- Job: tie the four legs of a robot's test stand together, low down and at the top, so that the stand doesn't rack when the robot starts and stops.
- Legs: upright square tubes, 80 mm wide with 9 mm corner radii. Their centres stand 440 mm apart, which leaves 360 mm between facing sides.
- Positions: rail axes at 116 and 379 mm above the floor, on all four sides. One design serves both levels.
- Above the upper level lies a flat plate, its underside at 419 mm.
- Load: if the waist overruns its stop, up to 9.5 kN m twists the stand, which puts about 1 kN m of bending into each rail end.
- Indoor workshop, washed down now and then.
- 800 a year.

The rail has to pass 1 kN m from leg to leg, and above all it must be stiff. I use S235 square tube, 80 x 80 x 6, the same section as the legs. Its section modulus is about 39,000 mm³, so the stress is 1,000,000 / 39,000 = 26 MPa. Strength is no issue, and the size buys stiffness.

Square tube against a flat leg needs only a square saw cut; round tube would need shaped ends. The length is 360 mm, the full gap between the legs. At the upper level the rail's top face lies at 379 + 40 = 419 mm, level with the underside of the plate. The bead across the top of that joint is therefore laid before the plate goes on, and ground flush. On a plain saw cut, as drawn, that would grind nearly all of it away. Both ends of each upper rail must therefore first get a 45° bevel along the top edge, 5 mm deep in the 6 mm wall, ground on as the rail is fitted. Filled, it keeps the 3 mm throat reckoned with below, with 2 mm to spare for a root that doesn't fuse.

The equal widths bring rail and leg flush. The leg's rounded corners then leave a groove there, which the weld has to fill on the outside of the stand. On the inside the two rails at each leg meet edge to edge and close the groove off, so the bead there runs down the corner between them. The moment passes through the beads above and below: 1,000,000 / 74 = 13,500 N on 62 mm of bead, or 73 MPa at a throat of 3 mm, which S235 bears easily. There are no holes, so either end and any side can face any way, and the sawn ends disappear under the welds. Paint follows after welding.

CAD program (build123d, mm):

```python
"""Stand rail, drawn upright with its middle at the origin; in the stand it lies level."""

import math
from build123d import *

STAND_TUBE, STAND_WALL, STAND_CORNER = 80, 6, 9
LEG_AT = 220  # the weld beads are not drawn
RAIL_LENGTH = 2 * LEG_AT - STAND_TUBE


def outline(points, radius=0.0):
    """A polygon with round corners; a third number in a point is that corner's own radius."""
    corners = [(Vector(*p[:2]), p[2] if len(p) > 2 else radius) for p in points]
    edges, ends = [], []
    for k, (b, r) in enumerate(corners):
        u, v = (corners[k - 1][0] - b).normalized(), (corners[(k + 1) % len(corners)][0] - b).normalized()
        half = math.acos(max(-1.0, min(1.0, u.dot(v)))) / 2
        ends.append((b + u * (r / math.tan(half)), b + v * (r / math.tan(half))))
        if r:
            edges.append(Edge.make_three_point_arc(ends[-1][0], b + (u + v).normalized() * (r / math.sin(half) - r), ends[-1][1]))
    edges += [Edge.make_line(ends[k - 1][1], ends[k][0]) for k in range(len(ends)) if (ends[k - 1][1] - ends[k][0]).length > 1e-6]
    face = Face(Wire(edges))
    return face if face.normal_at().Z > 0 else -face


def oblong(u0, u1, v0, v1, radius=0.0):
    return outline([(u0, v0), (u1, v0), (u1, v1), (u0, v1)], radius)


def less(face, *others):
    return max(face.cut(*others).faces(), key=lambda f: f.area)


def stand_tube_section():
    half = STAND_TUBE / 2
    return less(oblong(-half, half, -half, half, STAND_CORNER), oblong(STAND_WALL - half, half - STAND_WALL, STAND_WALL - half, half - STAND_WALL, STAND_CORNER - STAND_WALL))


with BuildPart() as rail:
    extrude(stand_tube_section(), RAIL_LENGTH / 2, both=True)

result = rail.part
```
